In the base of a robot arm, cables and air hoses rise through a hollow shaft that spins at up to 3,190 rpm. They hang freely and twist by ±170 degrees as the arm turns. They need a fixed guard between them and the shaft.

- Datum: the upper face of the gear case's floor, on the shaft's axis.
- Floor: aluminium, 7 mm thick, with a 30 mm bore that has a small lead-in on top. The guard is held here only and goes in from above.
- Shaft: 36 mm bore, from 6 to 90 mm above the datum. It must never be touched.
- The way for the cables should be as wide as this allows, without sharp edges.
- Greased gears run around it. 0 to 40 °C.
- 1,500 a year, fitted by hand.

Cables rub along this part with every turn of the arm, so I choose acetal, which is slippery and is not harmed by grease. It also springs enough to snap into place without screws.

The tube is 32 mm outside, which leaves 2 mm to the spinning shaft all round, and 26 mm inside. It rises 99 mm from its shoulder, 9 mm past the shaft's end, so that a swaying cable cannot reach the rim of the shaft.

Below the shoulder, a seat of 30.06 mm presses lightly into the 30 mm bore. A barb of 30.66 mm follows, 0.3 mm beyond the 7 mm floor. Pushing it through squeezes the ring by 0.66 / 30 = 2.2 %, and it then opens behind the floor. Both ends of the bore are chamfered for the cables. All of it is round, so it is turned from hollow bar.

CAD program (CadQuery, mm):

```python
"""S cable tube."""

import cadquery as cq

TIGHT = 0.03
BARB = 0.3

CASE_FLOOR = 7
S_TUBE = (32, 26, 106, 30)


def cable_tube(outside, bore, length, seat_d, seat_length):
    """The shoulder is at z = 0, with the seat and its barb below it."""
    r, hook, end = seat_d / 2 + TIGHT, -seat_length - 0.3, length - seat_length
    profile = [
        (bore / 2, hook - 3 + 0.6),
        (bore / 2 + 0.6, hook - 3),
        (r - BARB, hook - 3),
        (r + BARB, hook - 1),
        (r + BARB, hook),
        (r, hook),
        (r, 0),
        (outside / 2, 0),
        (outside / 2, end - 0.3),
        (outside / 2 - 0.3, end),
        (bore / 2 + 0.8, end),
        (bore / 2, end - 0.8),
    ]
    return cq.Workplane("XZ").polyline(profile).close().revolve(360, (0, 0), (0, 1))


result = cable_tube(*S_TUBE, CASE_FLOOR)
```
